- Keep direct sun off a camera housing on an outdoor robot; a warm housing spoils thermal pictures.
- The housing is a tube, 254 mm long, whose upper half is round with a 60 mm radius. Datum: its axis and its front end.
- A rib along the crown, 10 mm wide, rises to a radius of 62.5 mm. It has M4 threads 50 and 205 mm from the front end.
- End caps of 64 mm radius begin 2 mm beyond each end of the tube. The shield should not stand above them.
- A round mounting flange, 58 mm in diameter and 14 mm thick, stands on one flank: the left on one housing, the right on the other. Its centre is 17 mm below the axis and 88 mm from the front end, so its top is 12 mm above the axis.
- The housing tilts from 30° down to straight up. Hands touch the edges during cleaning.
- Two per robot, 240 a year.

Shade works best with air under it. The rib already lifts the shield 2.5 mm off the tube, so I roll the sheet to an inner radius of 62.5 mm and leave that gap open along both sides and at the ends.

The caps allow a radius of 64 mm, which leaves 1.5 mm for the sheet. In 5052 that is enough for a curved piece carrying only its own weight, and the outside comes flush with the caps.

It covers 156° of arc and ends 13 mm above the axis on each side, which clears the mounting flange by 1 mm on either housing. Its length is the tube's 254 mm, with 2 mm free to each cap.

Two 4.5 mm holes on the crown take the M4 screws. The blank is laser cut and rolled; its edges are brushed round for the hands, and white powder coat reflects the sun.

The part in CadQuery (millimetres):

```python
"""Sun shield. Z is the housing's axis and points forward, and Y is up; z = 0 lies 10 ahead of the tube's front end, and the screws are measured from there."""

from math import sqrt
import cadquery as cq

CLEAR = {3: 3.4, 4: 4.5, 5: 5.5, 6: 6.6}
FOAM = {  # closed-cell EPDM: its thickness as cut, and the gap that solid stops leave it
    "lid": (6, 4), "hatch": (6, 4), "foot": (2.5, 1.6), "panel": (3, 2), "cover": (4, 2.6), "pod": (3, 2), "duct": (12, 8.5),
}
POD_LONG = 274
CAP_OUTLINE = (64, -30, 38, -75)  # radius, end of the flank, half of the bottom, bottom
POD_CAP_T = 8
SHIELD_T, SHIELD_EDGE, SHIELD_SCREWS = 1.5, 13, (60, 215)

TUBE_FROM = POD_CAP_T + FOAM["pod"][1]
TUBE_LONG = POD_LONG - 2 * TUBE_FROM
SHIELD_R = CAP_OUTLINE[0] - SHIELD_T

outer_r = SHIELD_R + SHIELD_T
inner_x, inner_y = sqrt(SHIELD_R**2 - SHIELD_EDGE**2), SHIELD_EDGE
outer_x, outer_y = inner_x * outer_r / SHIELD_R, inner_y * outer_r / SHIELD_R

shield = (
    cq.Workplane("XY", origin=(0, 0, -TUBE_FROM))
    .moveTo(inner_x, inner_y)
    .lineTo(outer_x, outer_y)
    .threePointArc((0, outer_r), (-outer_x, outer_y))
    .lineTo(-inner_x, inner_y)
    .threePointArc((0, SHIELD_R), (inner_x, inner_y))
    .close()
    .extrude(-TUBE_LONG)
)
screw_holes = (
    cq.Workplane("XZ", origin=(0, outer_r, 0))
    .pushPoints([(0, -s) for s in SHIELD_SCREWS])
    .circle(CLEAR[4] / 2)
    .extrude(2 * SHIELD_T)
)

result = shield.cut(screw_holes)
```
